A small robot arm stands on a bench by way of this plate, which the customer's two clamps grip at opposite ends. The arm's round foot is 126 mm across and sits centred on top. Five M5 screws on a 110 mm circle come down through it, the first on the plate's short centre line, and reach 6.5 mm below the foot. They must not touch the bench. The arm can tip the foot with 204 N m in any direction. Each clamp needs at least 15 mm of clear plate beyond the foot, and the whole must stay within 150 x 190 mm. People handle the plate when they move the arm. We need 1,000 a year.

The plate has to hold five screws and give two clamps a grip. I make it 128 x 166 mm, which leaves 1 mm beside the foot and 20 mm at each end.

The worst screw pulls 2 x 204 / (5 x 0.055) = 1,480 N. Over 6.5 mm of M5 thread that is about 1,480 / (π x 5 x 6.5) = 15 MPa, low for 6061-T6. At 8 mm thick, the plate keeps the screw ends 1.5 mm above the bench. The threads go right through, so the tap has no blind end to fear.

The outline is flat, so it is laser-cut, with 4 mm corners. The holes are drilled and tapped on the mill, because they have to sit true to the foot. Both outer edges get a 0.4 mm chamfer there for the hands that carry it. Anodising protects the surface.

CAD program (build123d, mm):

```python
"""Table plate."""

from collections import namedtuple
from build123d import *

EDGE_BREAK = 0.4  # chamfer on cut edges that a hand meets
PITCH = {2: 0.4, 2.5: 0.45, 3: 0.5, 4: 0.7, 5: 0.8, 6: 1, 8: 1, 12: 1, 16: 1, 20: 1}
PLATE_X, PLATE_Y, PLATE_T, PLATE_R = 128, 166, 8, 4
FOOT_PCD = 110
FOOT_SCREWS = 5
DOWN = (Align.CENTER, Align.CENTER, Align.MAX)
FLIP = Rot(180, 0, 0)
Holes = namedtuple("Holes", "places d depth kind sink counter", defaults=("drill", 0, None))  # each place's z points out of the metal


def circle(pcd, count, z=0, start=0, under=False):
    """Places on a bolt circle, on a face that looks up or, with under, down."""
    angles = [start + 360 * i / count for i in range(count)] if isinstance(count, int) else count
    return [Rot(0, 0, a) * Pos(pcd / 2, 0, z) * (FLIP if under else Pos()) for a in angles]


def tap_drill(h):
    """Diameter and depth of the hole that is drilled for a thread."""
    return h.d - PITCH[h.d], h.depth + 3 * PITCH[h.d]


def drill(*patterns):
    """Cuts patterns of holes into the part that is being built."""
    for h in patterns:
        with Locations(*h.places):
            with Locations((0, 0, 0.01)):
                Cylinder(h.d / 2, h.depth + 0.01, align=DOWN, mode=Mode.SUBTRACT)
            if h.kind == "tap":
                Cylinder(tap_drill(h)[0] / 2, tap_drill(h)[1], align=DOWN, mode=Mode.SUBTRACT)
            if h.sink:
                with Locations((0, 0, 0.1)):
                    Cone(0, h.sink / 2 + 0.1, h.sink / 2 + 0.1, align=DOWN, mode=Mode.SUBTRACT)
            if h.counter:
                Cylinder(h.counter[0] / 2, h.counter[1], align=DOWN, mode=Mode.SUBTRACT)


PLATE_HOLES = [Holes(circle(FOOT_PCD, FOOT_SCREWS), 5, PLATE_T + 2, "tap")]


def plate_outline():
    with BuildSketch() as outline:
        RectangleRounded(PLATE_X, PLATE_Y, PLATE_R)
    return outline.sketch


with BuildPart() as plate:
    extrude(plate_outline(), -PLATE_T)
    chamfer(plate.faces().filter_by(Plane.XY).edges(), EDGE_BREAK)
    drill(*PLATE_HOLES)

result = plate.part
```
